At each end of a gripper's sliding jaw, something must keep two roller cages from creeping out and keep dirt off the rollers. Take the M2.5 screw hole in the jaw's end face as the datum: a 0.5 mm high ledge on the jaw lies 4.02 mm toward the fingers, and the jaw's back is 3.40 mm the other way. Fixed rails reach in from both sides; their 90° flanks would meet 5.3 mm from the screw, but end in flats at 5.6 mm, and the channel walls stand at 7.6 mm. The cages are angled strips 1 mm thick that lie 0.25 mm off those flanks. The piece travels 3.2 mm with the jaw and must never touch the rails. It sees only the light push of a creeping cage, grease and dust. 8,000 a year.

The piece needs to overlap the cages' ends yet pass the rails, so its outline follows the rails at a distance of 0.3 mm. That covers all but 0.05 mm of each cage's thickness.

It is a flat plate of 304 stainless, 0.46 mm thick, which lies just below the 0.5 mm ledge. At 8,000 a year a compound die pays: it strikes outline and hole together, so the hole's place relative to the edges doesn't depend on a second set-up. Corners have 0.3 mm radii for the die's sake.

The plate is 14.4 mm wide, 0.4 mm clear of each wall. One straight edge stands 0.1 mm from the jaw's ledge, which keeps the plate from turning; a single 2.7 mm hole for the M2.5 screw is then enough.

The model, in FreeCAD:

```python
"""Shield."""

import math

import FreeCAD as App
import Part
from FreeCAD import Vector

CHANNEL_W, FLOOR_Y = 15.2, -21.0
WALL = CHANNEL_W / 2
FACE_Y = -34.67
BACK_Y = FLOOR_Y - 0.2
JAW_H = BACK_Y - FACE_Y
NECK_Z = WALL - 0.4
WAY_Y = -24.6
WAY_APEX, WAY_CREST = 2.3, 2.0  # above the wall: where the flanks would meet, and the flat that is left
ROLLER_D = 1.5
VEE_Y, VEE_Z = WAY_Y - FACE_Y, WALL - WAY_APEX - ROLLER_D * math.sqrt(2)  # where the jaw's flanks would meet
NECK_Y = VEE_Y - (NECK_Z - VEE_Z)
SHIELD_T = 0.46
SHIELD_PLAY = 0.3
SHIELD_R = 0.3
REBATE_PLAY = 0.1
SHIELD_HOLE = 2.7


def both_sides(half):
    """The whole outline from one half: its points, then the same points with the second coordinate's sign changed."""
    return [*half, *[(y, -z) for y, z in reversed(half)]]


def shield_outline():
    """(x, y) round the screw: x toward the jaw's back, y across the channel."""
    crest, apex = WALL - WAY_CREST - SHIELD_PLAY, WALL - WAY_APEX - SHIELD_PLAY * math.sqrt(2)
    foot, back = NECK_Y - VEE_Y + REBATE_PLAY, JAW_H - VEE_Y - SHIELD_PLAY
    return both_sides([(back, NECK_Z), (NECK_Z - apex, NECK_Z), (crest - apex, crest), (apex - crest, crest), (apex - NECK_Z, NECK_Z), (foot, NECK_Z)])


points = [Vector(x, y, 0) for x, y in shield_outline()]
blank = Part.Face(Part.makePolygon(points + points[:1]))
shield = blank.extrude(Vector(0, 0, SHIELD_T))
corners = [e for e in shield.Edges if abs(e.Vertexes[0].Z - e.Vertexes[-1].Z) > SHIELD_T / 2]
shield = shield.makeFillet(SHIELD_R, corners)
shield = shield.cut(Part.makeCylinder(SHIELD_HOLE / 2, SHIELD_T + 2, Vector(0, 0, -1)))

result = shield
Part.show(result)
```
